- Ties a robot hand's backbone to the arm or stand. Origin: centre of the mounting face; z into the hand, y toward its back.
- Mount: a 20 mm pilot 2.5 mm high with a 12 mm bore, four M3 screws reaching in 5.5 mm on a 30 mm circle at 45°, and a 3 mm dowel at (0, −15).
- A socket with M9 × 0.5 body sits in the middle. Its rim, 10 by 2.5 mm, must stay below the face.
- The backbone is a plate 6.4 mm thick, from y = 13 to 19.4. Its foot, 30 mm wide, ends at z = 8, with M3 threads in the middle of its thickness at x = −9, 0 and 9. From z = 14 up it widens at 45° on both sides. Two 3.4 mm holes cross it at x = −15.5 and −8.5, z = 22.
- The palm's skin, an oval of 60 by 48 mm centred at y = 2, starts at z = 3.
- Load: 6.3 N m at the foot, bending the backbone to and fro.
- 200 a year.

The bending moment decides the shape. Screws in the foot alone have half its thickness as a lever: 6.3 / 0.0032 = 1,970 N on three M3. So I mill a buttress in one piece with the plate, 14 mm wide and 26 mm high. Its two screws sit 14 mm above the foot and could carry the moment with 450 N between them when the backbone bends toward the back and levers on its foot. Toward the palm it levers on the buttress's top edge, only 4 mm above the screws: 6.3 / 0.004 = 1,575 N, or 790 N each if the foot gave no help. An M3 of class 8.8 has a proof load of 2,900 N, so they hold both ways. The foot does help, which is what the buttress gains this way: it lies 18 mm below that edge, so 6.3 / 0.018 = 350 N across it carries the moment. Its three screws, tightened to 1,500 N each, hold 3 × 1,500 × 0.15 = 675 N there by friction.

The foot stands in a groove 2 mm deep with 0.16 mm of play. Three screws from below draw it down, their heads sunk 3.5 mm.

A 3 mm oval flange closes the palm flush with its skin. Inside, a boss rises to 10 mm and gives the four blind M3 threads their 6.5 mm. The 20 mm recess is 3 mm deep, so the pilot doesn't bottom and the socket's 2.5 mm rim stays below the face. The material is 6061, which is light and stiff enough here.

The part in build123d (millimetres):

```python
"""Wrist plate."""

import math
from build123d import *

FREE_HOLE, HEAD_ROOM = {1.6: 1.8, 2: 2.2, 2.2: 2.4, 3: 3.4, 4: 4.5}, {1.6: 3.2, 2: 4.2, 3: 6}  # by the screw's diameter
FRAME_THREAD = (3, 0.5, 6.5, 1)
LEAD_IN = 0.3
LOOSE_GAP = 0.08  # play a side of a tongue in its groove, where screws or pins hold it
POST_TOP = 138
COLLAR_H = 14
WRIST_Z = POST_TOP + COLLAR_H
WRIST_PILOT_D = 20
WRIST_CIRCLE = 30
WRIST_DOWEL = 3
WRIST_W, WRIST_DEPTH, WRIST_Y, WRIST_T = 60, 48, 2, 3
WRIST_BOSS_D, WRIST_BOSS_H, WRIST_GROOVE, WRIST_RECESS = 38, 10, 2, 3
BUTTRESS_X, BUTTRESS_Y, BUTTRESS_H, BUTTRESS_SCREW_Z, BUTTRESS_INSET = (-19, -5), 2, 26, WRIST_Z + 22, 3.5  # backs the palm frame against bending
INLET_THREAD = (9, 0.5)
FINGER_Y = 4
BRACKET_BACK = 9.5
PLATE_Y = FINGER_Y + BRACKET_BACK - 0.5
PLATE_T = 6.4
PLATE_BACK = PLATE_Y + PLATE_T
FOOT_SCREWS = (-9, 0, 9)
POCKET_R = 2.5
LOW = (Align.CENTER, Align.CENTER, Align.MIN)
Y = Vector(0, 1, 0)
Z = Vector(0, 0, 1)


def polar(r, degrees):
    return r * math.cos(math.radians(degrees)), r * math.sin(math.radians(degrees))


def rod(at, along, d, length, mode=Mode.ADD):
    with Locations(Plane(at, z_dir=along)):
        Cylinder(d / 2, length, align=LOW, mode=mode)


def bore(at, along, d, depth):
    rod(at, along, d, depth, Mode.SUBTRACT)


def sink(at, along, d, to_d):
    """A 90 degree countersink or lead-in."""
    with Locations(Plane(at, z_dir=along)):
        Cone(d / 2, to_d / 2, (d - to_d) / 2, align=LOW, mode=Mode.SUBTRACT)


def slab(xs, ys, zs, mode=Mode.ADD):
    with Locations((min(xs), min(ys), min(zs))):
        Box(abs(xs[1] - xs[0]), abs(ys[1] - ys[0]), abs(zs[1] - zs[0]), align=(Align.MIN,) * 3, mode=mode)


def figure(points, mode=Mode.ADD):
    """A polygon, whichever way round its corners are listed."""
    turn = sum(a[0] * b[1] - a[1] * b[0] for a, b in zip(points, [*points[1:], points[0]]))
    Polygon(*(points if turn > 0 else points[::-1]), align=None, mode=mode)


def corners(sketch, *points):
    return [min(sketch.vertices(), key=lambda v: math.dist((v.X, v.Y), p)) for p in points]


def drill_point(at, along, d):
    with Locations(Plane(at, z_dir=along)):
        Cone(d / 2, 0, 0.3 * d, align=LOW, mode=Mode.SUBTRACT)


def blind(at, along, d, less, depth, past):
    """A blind tapped or reamed hole: its full size, then the core hole, so much less, with the drill's point."""
    core, at, along = d - less, Vector(at), Vector(along)
    drilled = depth + past
    bore(at, along, d, depth)
    bore(at, along, core, drilled)
    drill_point(at + along * drilled, along, core)


BUTTRESS_BOLTS = [(BUTTRESS_X[0] + BUTTRESS_INSET, BUTTRESS_SCREW_Z), (BUTTRESS_X[1] - BUTTRESS_INSET, BUTTRESS_SCREW_Z)]
FOOT_GRIP = 4.5  # what an M3 x 10 passes through
WRIST_BOLTS = [polar(WRIST_CIRCLE / 2, 45 + 90 * k) for k in range(4)]
WRIST_PIN = (0, -WRIST_CIRCLE / 2)

with BuildPart() as wrist:
    with BuildSketch():
        with Locations((0, WRIST_Y)):
            Ellipse(WRIST_W / 2, WRIST_DEPTH / 2)
    extrude(amount=WRIST_T)
    with BuildSketch() as boss:
        Circle(WRIST_BOSS_D / 2)
        with Locations((0, 12)):
            RectangleRounded(30, 19, 3)
        figure([(BUTTRESS_X[0], 0), (0, 0), (0, PLATE_Y), (BUTTRESS_X[0], PLATE_Y)])
        fillet(corners(boss, (-15, PLATE_Y)), POCKET_R)
    extrude(amount=WRIST_BOSS_H)
    slab(BUTTRESS_X, (BUTTRESS_Y, PLATE_Y), (0, BUTTRESS_H))
    slab((-30, 30), (PLATE_Y, PLATE_BACK + 2 * LOOSE_GAP), (WRIST_BOSS_H - WRIST_GROOVE, 20), Mode.SUBTRACT)
    bore((0, 0, 0), Z, INLET_THREAD[0], 20)
    bore((0, 0, 0), Z, WRIST_PILOT_D, WRIST_RECESS)
    sink((0, 0, 0), Z, WRIST_PILOT_D + 2 * LEAD_IN, WRIST_PILOT_D - 0.2)
    bore((*WRIST_PIN, 0), Z, WRIST_DOWEL, 20)
    for at in WRIST_BOLTS:
        blind((*at, 0), Z, *FRAME_THREAD)
    for x, z in BUTTRESS_BOLTS:
        blind((x, PLATE_Y, z - WRIST_Z), -Y, *FRAME_THREAD)
    for x in FOOT_SCREWS:
        bore((x, PLATE_Y + PLATE_T / 2, 0), Z, FREE_HOLE[3], 20)
        bore((x, PLATE_Y + PLATE_T / 2, 0), Z, HEAD_ROOM[3], WRIST_BOSS_H - WRIST_GROOVE - FOOT_GRIP)

result = wrist.part
```
